This wing beats at the side of a wooden pig, about 40 times a minute for hours on end.

Datum: the middle of the hinge line, on the wing's underside; x outward, y rearward, in mm.

- A leather tab 0.5 thick and 10 wide is the hinge. It leaves the body at x = −1.2 and is glued under the wing as far as x = 7. The wing swings 38.5° downward from the position in which the tab is flat.
- The leather's strain should stay under 5 %.
- A drive peg is glued in from below at (13.5, 3). Its tenon is 2.4 in diameter and 2.2 long. The drive can pull on it with up to 8 N.
- Nothing may reach beyond x = 35, or more than 8 ahead of the datum.
- It should read as feathers, and be safe to touch.
- 300 a year.

The leather settles the root. The wood starts at x = 1.5, so leather glued right up to that edge would bend over only 2.7 mm. That is 0.25 × 0.67 rad / 2.7 = 6.2 % strain. I cut a relief 0.5 mm deep under the root, out to x = 2.7. The leather now bends over 3.9 mm, at 4.3 %.

Beyond the relief the tab lies in a seat 0.2 mm deep, which locates it. About 4.3 × 10 mm of glue remains, and 8 N loads that to only 0.2 MPa.

The wing is beech, 3.5 mm thick. The peg's hole is 2.3 mm deep and leaves 1.2 mm above it, so the top stays unbroken. The outline is 28 mm long and 28 mm wide, with two feather tips at the rear, and it reaches 5.7 mm ahead of the datum at most. Edges are broken by 0.3 mm.

It is routed, because the seat, relief and hole are all shallow cuts from one face.

The part in build123d (millimetres):

```python
"""Right wing."""

from functools import cache
from math import cos, radians, sin
from build123d import *

GLUE_GAP = 0.1  # a side, in glued seats
WING_T, WING_EDGE, WING_ROOT, WING_FRONT, WING_REAR, WING_COURSE = 3.5, 0.3, 1.5, -5.5, 7, -5
WING_ARCS = [(55, 9), (19, 52), (30, 29), (5, 95), (15, 28), (2, -50), (5.5, 85)]  # leading edge, tip, two feathers
HINGE_W = 10
HINGE_R = 4
HINGE_ON = 7
HINGE_SEAT = 0.2
HINGE_IN = 4.5
HINGE_FREE, HINGE_RELIEF = (-1.2, 2.7), 0.5  # it bends from the body to the end of a relief under the wing's root
PEG_AT = (13.5, 3)
PEG_TENON, PEG_TENON_L = 2.5, 2.2
UP = (Align.CENTER, Align.CENTER, Align.MIN)


def heading(degrees_):
    return Vector(cos(radians(degrees_)), sin(radians(degrees_)))


def walk(start, course, arcs):
    """The point and the course at the end of a chain of arcs."""
    point = Vector(start)
    for radius, turn in arcs:
        point += heading(course + turn / 2) * 2 * radius * sin(radians(abs(turn) / 2))
        course += turn
    return point, course


def draw_arcs(start, course, arcs):
    """Draws a chain of arcs in the open BuildLine and gives its end."""
    for k, (radius, turn) in enumerate(arcs):
        point, way = walk(start, course, arcs[:k])
        JernArc(point, heading(way), radius, turn)
    return walk(start, course, arcs)[0]


@cache
def wing_outline():
    with BuildSketch() as sketch:
        with BuildLine():
            root_front, root_rear = (WING_ROOT, WING_FRONT), (WING_ROOT, WING_REAR)
            end = draw_arcs(root_front, WING_COURSE, WING_ARCS)
            TangentArc(end, root_rear, tangent=heading(walk(root_front, WING_COURSE, WING_ARCS)[1]))
            Line(root_rear, root_front)
        make_face()
    return sketch.sketch


@cache
def hinge_outline(gap=0):
    with BuildSketch() as sketch:
        with Locations(((HINGE_ON - HINGE_IN) / 2, 0)):
            Rectangle(HINGE_ON + HINGE_IN + 2 * gap, HINGE_W + 2 * gap)
        fillet(sketch.vertices().group_by(Axis.X)[-1], HINGE_R + gap)
        fillet(sketch.vertices().group_by(Axis.X)[0], HINGE_R + gap)
    return sketch.sketch


with BuildPart() as wing:
    extrude(wing_outline(), WING_T, dir=(0, 0, 1))
    chamfer(wing.edges().filter_by(Axis.Z, reverse=True), WING_EDGE)
    extrude(hinge_outline(GLUE_GAP), HINGE_SEAT, dir=(0, 0, 1), mode=Mode.SUBTRACT)
    with Locations((HINGE_FREE[1], 0)):
        Box(HINGE_IN, 2 * HINGE_W, HINGE_RELIEF, align=(Align.MAX, Align.CENTER, Align.MIN), mode=Mode.SUBTRACT)
    with Locations(PEG_AT):
        Cylinder(PEG_TENON / 2, PEG_TENON_L + GLUE_GAP, align=UP, mode=Mode.SUBTRACT)

result = wing.part
```
